Below the fire door of a pellet stove a cover panel hides the clean-out opening. A fitter takes it off from the front once or twice a year, with the door open, and the stove stays in place.

Datum: x from the stove's middle, y rearward from the door's face, z up from the floor.

- Door: bottom edge at z = 218; its front is flush with the panel's. Its back, at y = 25, covers the space above the panel when shut.
- Casing sides: x = ±176.
- Stove front plate: face at y = 33, with side flanges whose outer faces are at x = ±164. A 6 mm pin sticks out of each flange at y = 50, z = 68. Holes for 4.2 mm tapping screws are at x = ±100, z = 224.
- Door seal: lowest edge at z = 234.
- Clean-out studs: reach forward to y = 21.

The panel carries only itself and the odd knock from a shoe. Make 3,000 a year.

It must come off from the front, and I want no screws in view. So it hangs on the two pins and is screwed only where the door hides it.

The panel is a tray of 1 mm DC01, 330 × 194 mm with 25 mm returns, standing from z = 20 to 214. The returns stiffen it against knocks and keep its face clear of the studs.

Each side return has a tab that runs back outside the front plate's flange. Its lower edge has an open half-round notch, 3 mm deep, that sits on the pin. Lifting the panel by just over 3 mm frees it, and the gap under the door is 4 mm.

Two ears, folded from the top return, lie on the front plate up to z = 231, below the door seal. Their 5.5 mm holes leave play for the 4.2 mm screws.

Tabs and ears belong to the same blank. It is laser cut, folded and powder coated, with no welding.

The model, in FreeCAD:

```python
"""Lower panel. Hangs on two pins, and two ears are screwed on behind the door: it comes off from the front, for the cleaning cover."""

import math

import FreeCAD as App
import Part
from FreeCAD import Vector

SKIN = 1
HALF = 165
RETURN = 25
LOWER_Z = (20, 214)
TAB_Y = 50
PANEL_PIN_Z = 68
EARS = [(-100, 224), (100, 224)]
CLEAR = 4.8
BODY_Y = 33
PIN_D = 6
PIN_PLAY = 0.3


def block(w, length, y, r):
    """A block from depth y to the back of the returns, with its two upright front edges rounded."""
    box = Part.makeBox(w, RETURN - y, length, Vector(-w / 2, y, -length / 2))
    edges = [
        e for e in box.Edges
        if abs(e.Curve.Direction.z) > 0.99 and e.CenterOfMass.y < y + 0.01
    ]
    return box.makeFillet(r, edges)


def channel(w, length):
    """A sheet w wide with its two upright edges folded rearward."""
    return block(w, length, 0, 2 * SKIN).cut(block(w - 2 * SKIN, length, SKIN, SKIN))


def tray(w, h):
    """A sheet w x h on y = 0 with its four edges folded rearward."""
    sides = channel(w, h - 4 * SKIN)
    ends = channel(h, w - 4 * SKIN).rotated(Vector(0, 0, 0), Vector(0, 1, 0), 90)
    return sides.fuse(ends).removeSplitter()


panel = tray(2 * HALF, LOWER_Z[1] - LOWER_Z[0]).translated(Vector(0, 0, sum(LOWER_Z) / 2))

# Tabs that lie against the front plate's flanges
tab_length = 2 * (TAB_Y - RETURN) - 10
for x in (-HALF, HALF - SKIN):
    tab = Part.makeBox(SKIN, tab_length, 20, Vector(x, TAB_Y - 10 - tab_length / 2, PANEL_PIN_Z))
    tab = tab.makeFillet(3, [e for e in tab.Edges if abs(e.Curve.Direction.x) > 0.99])
    pin_hole = Part.makeCylinder(
        PIN_D / 2 + PIN_PLAY,
        SKIN,
        Vector(x, TAB_Y, PANEL_PIN_Z - PIN_PLAY),
        Vector(1, 0, 0),
    )
    panel = panel.fuse(tab.cut(pin_hole))

top = LOWER_Z[1] - SKIN
bend_y = BODY_Y - 2 * SKIN
bend_z = top + 2 * SKIN
c45 = math.cos(math.radians(45))
for x, z in EARS:
    x0 = x - 10
    p1 = Vector(x0, RETURN - 5, top)
    p2 = Vector(x0, bend_y, top)
    outer_mid = Vector(x0, bend_y + 2 * SKIN * c45, bend_z - 2 * SKIN * c45)
    p3 = Vector(x0, BODY_Y, bend_z)
    p4 = Vector(x0, BODY_Y, z + 7)
    p5 = Vector(x0, BODY_Y - SKIN, z + 7)
    p6 = Vector(x0, BODY_Y - SKIN, bend_z)
    inner_mid = Vector(x0, bend_y + SKIN * c45, bend_z - SKIN * c45)
    p7 = Vector(x0, bend_y, top + SKIN)
    p8 = Vector(x0, RETURN - 5, top + SKIN)
    profile = Part.Wire([
        Part.LineSegment(p1, p2).toShape(),
        Part.Arc(p2, outer_mid, p3).toShape(),
        Part.LineSegment(p3, p4).toShape(),
        Part.LineSegment(p4, p5).toShape(),
        Part.LineSegment(p5, p6).toShape(),
        Part.Arc(p6, inner_mid, p7).toShape(),
        Part.LineSegment(p7, p8).toShape(),
        Part.LineSegment(p8, p1).toShape(),
    ])
    ear = Part.Face(profile).extrude(Vector(20, 0, 0))
    panel = panel.fuse(ear)

ear_holes = [
    Part.makeCylinder((CLEAR + 0.7) / 2, SKIN, Vector(x, BODY_Y - SKIN, z), Vector(0, 1, 0))
    for x, z in EARS
]

result = panel.cut(ear_holes).removeSplitter()
Part.show(result)
```
